- Turns a robot's tool axis from a gear on its tilt axis, round the corner at the wrist.
- Datum: where the two axes cross at 90°. x runs along the tilt axis; the part lies on the -x side.
- Mate: a straight bevel wheel on the tool axis, 24 teeth, module 3.5. This part must turn 8/7 times as fast.
- Two taper roller bearings, 40 mm bore, back faces at x = -49.5 and -82.5, with 0.5 mm shims outside them, and a 2.5 mm spacer and a third such shim between them. Each shim is picked from 0.3 to 0.7 mm at assembly.
- Drive gear: 40 mm pilot; six M6 and two 6 mm dowels on a 29 mm circle. Its floor is at x = -86.2.
- A 61 mm tube on the tool axis must stay free, and a fixed 53 mm boss on the tilt axis ends at x = -37.
- Torque: 66 Nm rated, 192 Nm peak, both ways.
- Runs in grease. 500 a year.

A ratio of 8/7 against 24 teeth means 21 teeth. I cut them on the shaft itself, since there is no room for a hub joint between bearing and tube.

The teeth are 7.5 mm wide and end at x = -34.4, almost 4 mm from the tube. At the peak they carry 192 Nm / 34.3 mm = 5.6 kN on that small width, so they need a hard skin on a tough core: 16MnCr5, case-hardened to 60 HRC. A 57 mm recess in the front clears the fixed boss by 2 mm all round.

Behind the teeth one 40 mm journal, 36.4 mm long, is ground for both bearings and the gear's pilot. In a square corner at the shoulder the wheel would leave a radius that holds the shim off. So an undercut runs round the journal there, 2 mm wide and 0.3 mm deep. It also reaches 0.2 mm into the shoulder, so that the shim clears its corner even when it lies off centre. It takes about 1.5 mm of the first bearing's 15 mm seat.

The journal ends at x = -85.4, 0.8 mm short of the gear's floor with all shims at 0.5 mm. With all three at 0.3 mm the gear sits 0.6 mm nearer: a shaft that ended at x = -86 would then meet the floor 0.4 mm too early, and the screws wouldn't clamp the bearing stack. This one leaves 0.2 mm with the thinnest shims, and 1.3 mm of pilot with the thickest.

The stack's faces have a mean radius of 22.5 mm, so six M6 at about 12 kN and a friction of 0.15 hold about 240 Nm, more than the peak. The two dowels are there in case grease lowers the friction.

The model, in build123d:

```python
"""Bevel shaft. The program's z is the brief's x, along the tilt axis; the origin is the same."""

import math
from dataclasses import dataclass
from build123d import *

J2_FORWARD, J2_HEIGHT = 75, 650
LOWER_ARM = 840
ELBOW_RISE = 215
FOREARM = 890
ARM_LEAN, FOREARM_PITCH = 27.5, 9.5
PLAY = 0.04  # added to the width of a dowel's slot
TIGHT = 0.01
SHIM = 0.5  # as drawn: each shim is picked from 0.3 to 0.7 by measuring, to set a mesh or a preload, or to nip a stack of bearings by 0.05
PIN_SLOT = 1  # by this the slot for a dowel is longer than wide
METRIC = {3: (0.5, 3.4, 6.2, 5.5, 2.5), 4: (0.7, 4.5, 8, 7, 3), 5: (0.8, 5.5, 9.5, 8.5, 4), 6: (1, 6.6, 11, 10, 5), 8: (1.25, 9, 14.5, 13, 6),
          10: (1.5, 11, 17.5, 16, 8), 12: (1.75, 13.5, 20, 18, 10), 16: (2, 17.5, 26, 24, 14)}
BEVEL_TEETH, BEVEL_MODULE, BEVEL_FACE, BEVEL_BACKLASH = (21, 24), 3.5, 7.5, 0.02
BEVEL_BEARING = (40, 62, 15)
BEVEL_BACK = -49
BEVEL_SPACER = 2.5
WAYS = {"+X": ((1, 0, 0), (0, 1, 0)), "-X": ((-1, 0, 0), (0, 1, 0)), "+Y": ((0, 1, 0), (1, 0, 0)), "-Y": ((0, -1, 0), (1, 0, 0)),
        "+Z": ((0, 0, 1), (1, 0, 0)), "-Z": ((0, 0, -1), (1, 0, 0))}


def facing(way, x=0, y=0, z=0):
    """A frame at x, y, z whose own z points along that axis."""
    return Plane((x, y, z), x_dir=WAYS[way][1], z_dir=WAYS[way][0]).location


def up(z):
    return Pos(0, 0, z)


FLIP = Rot(180, 0, 0)
GROUND = Location()
ARM = Pos(0, -J2_FORWARD, J2_HEIGHT) * Rot(-ARM_LEAN, 0, 0)
ELBOW = ARM * up(LOWER_ARM) * Rot(ARM_LEAN - FOREARM_PITCH, 0, 0)
FORE = ELBOW * up(ELBOW_RISE)
WRIST = FORE * Pos(0, -FOREARM, 0)


def polar(r, angle):
    return r * math.cos(math.radians(angle)), r * math.sin(math.radians(angle))


def circle_of(d, count, start=0):
    return tuple(polar(d / 2, start + 360 * k / count) for k in range(count))


def corners(w, h, x=0, y=0):
    return tuple((x + i * w / 2, y + j * h / 2) for i, j in ((1, 1), (-1, 1), (-1, -1), (1, -1)))


def oblong(w, h, r=0, x=0, y=0):
    return [(*p, r) for p in corners(w, h, x, y)]


def sketch(points, at=GROUND):
    """A face from corners (x, y) or (x, y, radius)."""
    spots, ends, edges = [Vector(p[0], p[1]) for p in points], [], []
    for k, point in enumerate(points):
        here, radius = spots[k], point[2] if len(point) > 2 else 0
        a, b = (spots[k - 1] - here).normalized(), (spots[(k + 1) % len(spots)] - here).normalized()
        half = math.radians(a.get_angle(b)) / 2
        run = radius / math.tan(half) if radius else 0
        ends.append((here + a * run, here + (a + b).normalized() * (radius / math.sin(half) - radius) if radius else None, here + b * run))
    for before, (start, middle, end) in zip(ends[-1:] + ends, ends):
        if (start - before[2]).length > 1e-6:
            edges.append(Edge.make_line(before[2], start))
        if middle is not None:
            edges.append(Edge.make_three_point_arc(start, middle, end))
    face = Face(Wire(edges))
    return (face if face.normal_at().Z > 0 else -face).moved(at)


def prism(points, z0, z1, at=GROUND, taper=0):
    """The sketch drawn out from z0 to z1; with taper it narrows on the way."""
    face, way = sketch(points, up(z0)), (0, 0, z1 - z0)
    return (Solid.extrude_taper(face if z1 > z0 else -face, way, taper) if taper else Solid.extrude(face, way)).moved(at)


def rod(d, z0, z1, at=GROUND, taper=0):
    """A cylinder from z0 to z1; with taper it narrows on the way."""
    end = d / 2 - abs(z1 - z0) * math.tan(math.radians(taper))
    return spun([(0, z0), (d / 2, z0), (end, z1), (0, z1)], at)


def spun(points, at=GROUND):
    """The section (r, z) turned about z."""
    return Solid.revolve(sketch(points, facing("-Y")), 360, Axis.Z).moved(at)


def section(points):
    return sketch(points, facing("-Y"))


def behind(at, z=0):
    """All that lies below height z of that frame."""
    return prism(oblong(1600, 1600), z - 800, z, at)


@dataclass(frozen=True)
class Cut:
    """What a tool takes away along -z of a frame: from `over` above its origin to `depth` below it."""
    name: str
    at: Location
    kind: str  # mill, fit, drill, spot, tap, ream, sink, groove
    d: float = 0
    depth: float = 0
    over: float = 0
    points: tuple = ((0, 0),)
    outline: tuple = ()
    island: float | tuple = 0
    lead: float = 0
    through: bool = False
    fine: float = 0  # the pitch of a fine thread

    @property
    def pitch(self):
        return self.fine or METRIC[self.d][0]

    @property
    def pilot(self):
        """Diameter and depth of the hole drilled for a thread."""
        return round(round((self.d - self.pitch + 0.01) / 0.05) * 0.05, 2), self.depth + (0 if self.through else 2 * self.pitch)

    def solids(self):
        r, top = self.d / 2, self.over
        if self.outline:
            tool = prism(self.outline, -self.depth, top)
        elif self.kind == "sink":
            tool = spun([(0, -r), (r, 0), (0, 0)])
        elif self.kind == "tap" and not self.through:
            core, deep = self.pilot
            tool = spun([(0, -deep - 0.3 * core), (core / 2, -deep), (core / 2, -self.depth), (r, -self.depth), (r, top), (0, top)])
        elif self.lead:
            tool = spun([(0, -self.depth), (r, -self.depth), (r, -self.lead), (r + self.lead, 0), (0, 0)])
        else:
            tool = rod(self.d, -self.depth, top)
        if self.island:
            tool = tool - (prism if isinstance(self.island, tuple) else rod)(self.island, -self.depth - 1, top + 1)
        return [tool.moved(self.at * Pos(*p)) for p in self.points]


def machine(cuts):
    """Takes the cuts from the part that is being built: faces and bores first, then the holes."""
    for cut in cuts:
        if cut.kind in ("mill", "fit", "groove"):
            add(cut.solids(), mode=Mode.SUBTRACT)
    if holes := [solid for cut in cuts if cut.kind not in ("mill", "fit", "groove") for solid in cut.solids()]:
        add(holes, mode=Mode.SUBTRACT)


def pocket(name, at, outline, depth, over=0):
    return Cut(name, at, "mill", 0, depth, over, outline=tuple(outline))


def turned_over(points):
    return tuple((x, -y) for x, y in points)


@dataclass(frozen=True, eq=False)
class Screws:
    """A pattern of screws. `at` lies on the tapped face, z toward the heads; `grip` is the way from there to under the heads."""
    name: str
    body: str
    at: Location
    points: tuple
    size: int
    grip: float
    length: float
    head: str = "Cap"

    @property
    def piece(self):
        return f"{self.head} screw M{self.size}x{self.length}"

    @property
    def places(self):
        return [self.at * Pos(*p, self.grip) for p in self.points]

    def holes(self, frame, sunk=0, spot=0, start=0, behind=False):
        """Clearance holes in the piece that stands at `frame`, down to `start` over the tapped face, with counterbores `sunk` deep."""
        at, (_, clear, wide, *_) = frame.inverse() * self.at, METRIC[self.size]
        if behind:
            cuts = [Cut(self.name, at * up(start) * FLIP, "drill", clear, self.grip - start + 0.5, 0.5, turned_over(self.points), through=True)]
        else:
            cuts = [Cut(self.name, at * up(self.grip), "drill", clear, self.grip - start + 0.5, 0.5, self.points, through=True)]
        if self.head == "Sunk":
            cuts.append(Cut(self.name, at * up(self.grip), "sink", 2.24 * self.size + 0.04, points=self.points))
        return ([Cut(self.name, at * up(self.grip), "spot", spot or wide, 0, sunk, self.points)] if sunk else []) + cuts

    def tapped(self, frame, through=0, over=0.5, behind=False):
        at = frame.inverse() * self.at
        if behind:
            return [Cut(self.name, at * up(-through) * FLIP, "tap", self.size, through + 0.5, over, turned_over(self.points), through=True)]
        return [Cut(self.name, at, "tap", self.size, through or math.ceil(self.length - self.grip + 1.6 * METRIC[self.size][0]), over, self.points, through=bool(through))]


@dataclass(frozen=True, eq=False)
class Dowels:
    """Dowel pins that stand partly in each piece; `at` lies on the face that they are pressed into."""
    name: str
    body: str
    at: Location
    points: tuple
    d: float
    length: float
    pressed: float
    slots: int = 0  # so many only clock the upper piece: they stand in slots that point at the other dowel, or at the pilot's axis

    @property
    def piece(self):
        return f"Dowel {self.d}x{self.length}"

    @property
    def places(self):
        return [self.at * Pos(*p, -self.pressed) for p in self.points]

    def below(self, frame):
        return [Cut(self.name, frame.inverse() * self.at, "ream", self.d, self.pressed + 1.5, 0.5, self.points)]

    def above(self, frame, start=0, through=0):
        at, depth, points = frame.inverse() * self.at * up(start) * FLIP, through or self.length - self.pressed - start + 1.5, turned_over(self.points)
        reamed, wide = points[:len(points) - self.slots], self.d + PLAY
        (x0, y0), slot = reamed[0] if reamed else (0, 0), oblong(wide + PIN_SLOT, wide, wide / 2 - 0.01)
        holes = [Cut(self.name, at, "ream", self.d + 0.02, depth, 0.5, reamed, through=bool(through))] if reamed else []
        return holes + [pocket(f"{self.name}, dowel slot", at * Pos(x, y) * Rot(0, 0, math.degrees(math.atan2(y - y0, x - x0))), slot, depth) for x, y in points[len(reamed):]]


@dataclass(frozen=True)
class Turned:
    """A turned shape from z = start: steps (diameter, up to z) or (diameter, end diameter, up to z), with its corners broken."""
    start: float
    outside: tuple
    inside: tuple = ()
    grooves: tuple = ()  # diameter, from, to
    edge: float = 0.5
    reliefs: tuple = ()  # the same, in the bore
    thread: tuple = ()  # diameter, pitch, from, to

    def chain(self, steps):
        points, z = [], self.start
        for *ds, end in steps:
            points += [p for p in ((ds[0] / 2, z), (ds[-1] / 2, end)) if p not in points[-1:]]
            z = end
        return points

    def outline(self):
        """The outer and the inner contour, (r, z) from start to end."""
        outer, inner = self.chain(self.outside), self.chain(self.inside or ((0, self.outside[-1][-1]),))
        loop, out = outer + inner[::-1], ([], [])
        for k, here in enumerate(loop):
            a, b = Vector(*here) - Vector(*loop[k - 1]), Vector(*loop[(k + 1) % len(loop)]) - Vector(*here)
            c = min(self.edge, 0.4 * a.length, 0.4 * b.length)
            square = here[0] > 0 and a.normalized().cross(b.normalized()).Z > 0.999
            out[k >= len(outer)].extend([tuple(Vector(*here) + way.normalized() * c)[:2] for way in (-a, b)] if square else [here])
        return out[0], out[1][::-1]


def turn(shape):
    """Adds the turned shape to the part that is being built."""
    outer, inner = shape.outline()
    revolve(section(outer + inner[::-1]), Axis.Z)
    for d, z0, z1 in shape.grooves:
        revolve(section([(d / 2, z0), (300, z0), (300, z1), (d / 2, z1)]), Axis.Z, mode=Mode.SUBTRACT)
    for d, z0, z1 in shape.reliefs:
        add(rod(d, z0, z1), mode=Mode.SUBTRACT)


@dataclass(frozen=True)
class Bevel:
    """A straight bevel gear whose apex is the origin; it lies toward -z, and a tooth stands on +x."""
    teeth: int
    mate: int

    @property
    def cone(self):
        return math.atan2(self.teeth, self.mate)

    @property
    def inner(self):
        return 1 - BEVEL_FACE / (BEVEL_MODULE / 2 * math.hypot(self.teeth, self.mate))

    def spot(self, height, across=0, scale=1):
        """A point of the back cone, so high over the pitch cone."""
        r, z = BEVEL_MODULE * self.teeth / 2 + height * math.cos(self.cone), -BEVEL_MODULE * self.mate / 2 + height * math.sin(self.cone)
        return Vector(r, across, z) * scale

    def flank(self):
        """One side of a gap on the back cone, (across, height) from the root up: a round root, then the involute."""
        pitch, alpha, m = BEVEL_MODULE * self.teeth / 2 / math.cos(self.cone), math.radians(20), BEVEL_MODULE
        points = []
        for height in (-0.8 * m + 0.45 * m * k for k in range(5)):
            r = pitch + height
            phi = math.acos(min(pitch * math.cos(alpha) / r, 1))
            half = (math.pi * m / 2 + BEVEL_BACKLASH) / (2 * pitch) - (math.tan(alpha) - alpha) + math.tan(phi) - phi
            points.append((r * math.sin(half), r * math.cos(half) - pitch))
        round_ = points[0][0] - 0.02 * m
        return [(round_ * math.sin(a), -1.35 * m + round_ * (1 - math.cos(a))) for a in map(math.radians, (0, 28, 56))] + points + [(points[-1][0] + 0.2 * m, 1.3 * m)]

    def gaps(self):
        side = self.flank()
        wires = [Wire([Edge.make_spline(line := [self.spot(h, w, s) for w, h in [(-w, h) for w, h in side[:0:-1]] + side]), Edge.make_line(line[-1], line[0])]) for s in (self.inner - 0.12, 1.12)]
        gap = Solid.make_loft(wires, True)
        return [gap.moved(Rot(0, 0, (k + 0.5) * 360 / self.teeth)) for k in range(self.teeth)]

    def steps(self):
        """The blank's outside over the teeth, from the heel to the toe."""
        heel, toe = self.spot(BEVEL_MODULE), self.spot(BEVEL_MODULE, 0, self.inner)
        return (round(2 * heel.X, 2), round(heel.Z, 2)), (round(2 * heel.X, 2), round(2 * toe.X, 2), round(toe.Z, 2))


J5_AXIS = WRIST * facing("+X")
BEVEL_SHAFT = J5_AXIS * Rot(0, 0, 180)
BEVEL_PINION = Bevel(*BEVEL_TEETH)
BEVEL_BEARING_X = (BEVEL_BACK - SHIM, BEVEL_BACK - 2 * SHIM - 2 * BEVEL_BEARING[2] - BEVEL_SPACER)  # the cones' back faces
BEVEL_SHIM_X = (BEVEL_BEARING_X[0], BEVEL_BEARING_X[1] + BEVEL_BEARING[2], BEVEL_BEARING_X[1] - SHIM)
# the shaft ends 0.2 short of the gear's floor when all three shims are at their thinnest
BEVEL_SHAFT_BLANK = Turned(BEVEL_SHIM_X[2] - 2.4, ((BEVEL_BEARING[0] + TIGHT, BEVEL_BACK), *BEVEL_PINION.steps()), ((0, -39), (57, BEVEL_PINION.steps()[-1][-1])))
J6_RING_FIX = Screws("J6 ring gear", "bevel shaft", BEVEL_SHAFT * up(BEVEL_SHAFT_BLANK.start) * FLIP, tuple(polar(14.5, a) for a in (45, 90, 135, 225, 270, 315)), 6, 6.6, 16)
J6_RING_PINS = Dowels("J6 ring gear", "bevel shaft", J6_RING_FIX.at, circle_of(29, 2), 6, 16, 10, slots=1)
# the grinding wheel runs out in the undercut, and the shim clears its corner
BEVEL_SHAFT_CUTS = [Cut("undercut", up(BEVEL_BACK + 0.2), "groove", BEVEL_BEARING[0] + 2, 2.2, island=BEVEL_BEARING[0] - 0.6),
                    *J6_RING_FIX.tapped(BEVEL_SHAFT), *J6_RING_PINS.below(BEVEL_SHAFT)]
blank = BEVEL_SHAFT_BLANK
bevel = BEVEL_PINION
cuts = BEVEL_SHAFT_CUTS

with BuildPart() as gear:
    turn(blank)
    add(bevel.gaps(), mode=Mode.SUBTRACT)
    machine(cuts)

result = gear.part
```
